This plate closes the nose of a small camera aircraft and carries its flight camera. The datum is the middle of the nose's window, on the seat that the plate lies against.
- The recess is 95.7 mm wide and reaches 19.7 mm up and 16.4 mm down, with a crowned top. It is 7 mm deep in the middle and about 3.6 mm at the ends.
- The window behind is 80 x 27 mm with 7 mm corners.
- Two M2 threads in the seat lie 44 mm to each side.
- The camera is 19 mm wide, 27 mm to the right. Its M2 side threads are 9 mm behind the seat. Its 14 mm lens reaches 4.5 mm ahead of the seat.
- At least 80 mm² of opening must admit cooling air.
- Outdoor use in sun; 3,000 a year.

Sun and 3,000 a year point to injection-moulded ASA. The plate is 1.5 mm thick and at least 0.3 mm clear of the recess all round.

Two ears reach back through the window, 19 mm apart, and hold the camera by its side threads. Closed holes in them would need slides in the mould. I use slots that open to the rear, so both mould halves part straight on the plate's rear face. The camera slides in from behind.

The lens has a 14.6 mm hole with a low tapered rim. Three slots 2 mm high, 26, 14 and 9 mm long, give about 96 mm² for air and all lie in front of the window. Two 2.2 mm holes match the threads at the sides. The straight lower edge takes the gate. It is set back 0.25 mm more, 0.55 mm from the recess, so a stub of up to 0.4 mm doesn't touch the recess, even when the plate sits 0.1 mm low on its screws.

CAD program (CadQuery, mm):

```python
"""Nose plate. The origin is 7 mm ahead of the brief's datum and 15.5 mm above it; x points right, y forward and z up. A station is a distance behind the origin: y = -station."""

import math
import cadquery as cq

DRAFT = 1  # degrees on injection mouldings
WALL = 1.5  # of injection mouldings
GATE_ROOM = 0.5  # for a gate's vestige; the edge that carries it is cut back by half of this
SIDES = (1, -1)  # right, left
POD_ROWS = [(24, 53, 11, 37), (38, 56, 15, 40)]
POD_CROWN, POD_BEVEL = 7, 8  # fall of the roof from the ridge, and of the shoulder below it
CAP_SEAT = 7
NOSE_VENTS, NOSE_VENT_W = [((-2, 8), 26), ((4, 4), 14), ((-21, -2), 9)], 2  # place from the middle of the window, and length
NOSE_Z, NOSE_SCREW_X = -15.5, 44
CAMERA_X = 27
CAMERA_W = 19
CAMERA_SCREW = 16
LENS_D = 14
M2_CLEAR = 2.2


def slope(degrees):
    return math.tan(math.radians(degrees))


def across(station):
    """A workplane at a station, with x to the right, y up and its normal to the rear."""
    return cq.Workplane("XZ", origin=(0, -station, 0))


def pad(x, z, width, height, stations, draft):
    """A block of width and height at the first station, which narrows by its draft toward the second."""
    length = stations[1] - stations[0]
    less = 2 * length * slope(draft)
    return (
        across(stations[0])
        .center(x, z)
        .rect(width, height)
        .workplane(offset=length)
        .rect(width - less, height - less)
        .loft(ruled=True)
    )


def between(a, b, first):
    """The row on the straight line through rows a and b that starts with first."""
    return tuple(u + (v - u) * (first - a[0]) / (b[0] - a[0]) for u, v in zip(a, b))


def bulge(a, b, share):
    return (a[0] + b[0]) / 2 + share * (a[1] - b[1]), (a[1] + b[1]) / 2 + share * (b[0] - a[0])


def pod_section(workplane, half, ridge, belly):
    """Crowned roof, bevelled shoulders, full sides and a flat belly."""
    top = (0, ridge)
    eave, shoulder = (half * 0.83, ridge - POD_CROWN), (half * 0.98, ridge - POD_CROWN - POD_BEVEL)
    bilge, keel = (half * 0.96, -belly * 0.62), (half * 0.7, -belly)
    right = [
        top, bulge(top, eave, 0.025),
        eave, bulge(eave, shoulder, 0.11),
        shoulder, (half, (shoulder[1] + bilge[1]) / 2),
        bilge, bulge(bilge, keel, 0.16),
        keel,
    ]
    left = [(-x, z) for x, z in reversed(right)]

    section = workplane.moveTo(*top)
    for i in range(1, len(right), 2):
        section = section.spline(right[i:i + 2], parameters=[0, 1, 2], includeCurrent=True)
    section = section.lineTo(*left[0])
    for i in range(1, len(left), 2):
        section = section.spline(left[i:i + 2], parameters=[0, 1, 2], includeCurrent=True)
    return section.close()


face = CAP_SEAT - WALL
half, ridge, belly = (size - 0.5 for size in between(*POD_ROWS, 1)[1:])

plate = pod_section(across(face), half, ridge, belly).extrude(WALL)

# a flat for the gate
plate = plate.cut(cq.Workplane("XY", origin=(0, -CAP_SEAT, -belly)).box(2 * half, 4 * WALL, GATE_ROOM))

# rim round the lens
rim = cq.Solid.makeCone(
    LENS_D / 2 + 2, LENS_D / 2 + 2 - 1.2 * slope(20), 1.2,
    cq.Vector(CAMERA_X, -face, NOSE_Z), cq.Vector(0, 1, 0),
)
plate = plate.union(cq.Workplane(obj=rim))

for side in SIDES:  # ears that carry the camera
    plate = plate.union(
        pad(CAMERA_X + side * (CAMERA_W + WALL) / 2, NOSE_Z, WALL, 8, (CAP_SEAT, CAMERA_SCREW + 3), DRAFT / 2)
    )

# slots for the camera's screws, open to the rear
plate = plate.cut(
    pad(CAMERA_X, NOSE_Z, 2 * CAMERA_W, M2_CLEAR, (CAMERA_SCREW - M2_CLEAR / 2, CAMERA_SCREW + 4), -DRAFT)
)

# lens window and screw holes
plate = plate.cut(across(0).center(CAMERA_X, NOSE_Z).circle((LENS_D + 0.6) / 2).extrude(CAP_SEAT + 1))
plate = plate.cut(
    across(0)
    .pushPoints([(side * NOSE_SCREW_X, NOSE_Z) for side in SIDES])
    .circle(M2_CLEAR / 2)
    .extrude(CAP_SEAT + 1)
)

for (x, z), length in NOSE_VENTS:
    plate = plate.cut(
        across(0)
        .center(x, NOSE_Z + z)
        .rect(length, NOSE_VENT_W)
        .extrude(CAP_SEAT + 1)
        .edges("|Y")
        .fillet(0.9)
    )

result = plate
```
